Design the face to which users bolt their tools on a 10 kg robot. Tools will be changed many times.

- Toward the tool: ISO 9409-1-40-4-M6, that is a 50 mm rim, a 25 H7 recess, four M6 threads on a 40 mm circle and a 6 H7 dowel hole on the same circle. At least 6 mm of the rim must stand free.
- Behind: the reducer's output face, 48 mm across, with a spigot 16 mm in diameter and 3 mm long. Six M4 threads lie on a 38 mm circle, at 75, 105, 165, 195, 255 and 285° from the dowel hole.
- Around: a fixed ring of 51 mm bore, whose front is 4 mm ahead of the output face. It has a dot on its outside, which is opposite the dowel hole when the axis is at zero.
- Load: 300 N, 100 mm out from the tool face.
- 1,200 a year. The user must see where zero is.

The ring covers 4 mm and the standard wants 6 mm of rim free, so the flange is 10 mm thick. All 10 mm are tapped M6. I turn it from 42CrMo4 and blacken it, because threads in aluminium would wear with repeated tool changes.

The recess is 25 mm across and 6 mm deep. The remaining 4 mm has a 16 mm bore that centres on the reducer's 3 mm spigot.

The six M4 heads are sunk 4.5 mm, below the tool face. They lie in pairs between the M6 threads and leave the dowel's side free. About 3 mm of steel stays between a head and an M6 thread, and 2 mm to the rim. The load tips the flange with 300 × 0.11 = 33 N·m. At worst two screws, 29 mm from the edge it tips on, take 33 / (2 × 0.029) = 570 N each, little for an M4.

A 2 mm dot on the rim, opposite the dowel hole, marks zero: there it stands in line with the ring's dot.

CAD program (CadQuery, mm):

```python
"""Tool flange."""

import math
import cadquery as cq


def polar(radius, angle, centre=(0, 0)):
    return centre[0] + radius * math.cos(math.radians(angle)), centre[1] + radius * math.sin(math.radians(angle))


FLANGE_D, FLANGE_THICK, FLANGE_RECESS, FLANGE_CIRCLE = 50, 10, 25, 40
BORE_D, RECESS_DEPTH = 16, 6
CHAMFER = 0.5
MARK_D, MARK_DEPTH, MARK_Z = 2, 0.5, -1.8

# Turned blank, with a chamfer at every outer corner
r, bore, recess, c = FLANGE_D / 2, BORE_D / 2, FLANGE_RECESS / 2, CHAMFER
blank = (
    cq.Workplane("XZ")
    .polyline([
        (r - c, -FLANGE_THICK), (r, -FLANGE_THICK + c),
        (r, -c), (r - c, 0),
        (recess + c, 0), (recess, -c),
        (recess, -RECESS_DEPTH), (bore + c, -RECESS_DEPTH),
        (bore, -RECESS_DEPTH - c), (bore, -FLANGE_THICK + c),
        (bore + c, -FLANGE_THICK),
    ])
    .close()
    .revolve(360, (0, 0), (0, 1))
)

# Tool screws, dowel and output screws
part = (
    blank
    .faces(">Z").workplane(origin=(0, 0, 0))
    .polarArray(FLANGE_CIRCLE / 2, 45, 360, 4)
    .hole(6)
    .faces(">Z").workplane(origin=(0, 0, 0))
    .pushPoints([(FLANGE_CIRCLE / 2, 0)])
    .hole(6)
    .faces(">Z").workplane(origin=(0, 0, 0))
    .pushPoints([polar(19, a) for a in (75, 105, 165, 195, 255, 285)])
    .cboreHole(4.5, 8, 4.5)
)

# One of the two dots that stand in line when an axis is at zero
floor = -r + MARK_DEPTH
mark = (
    cq.Workplane("XY", origin=(0, 0, MARK_Z))
    .polyline([
        (-r - 1, 0), (-r - 1, MARK_D / 2), (floor, MARK_D / 2),
        (floor + MARK_D / 2 * math.tan(math.radians(20)), 0),
    ])
    .close()
    .revolve(360, (0, 0), (1, 0))
)

result = part.cut(mark)
```
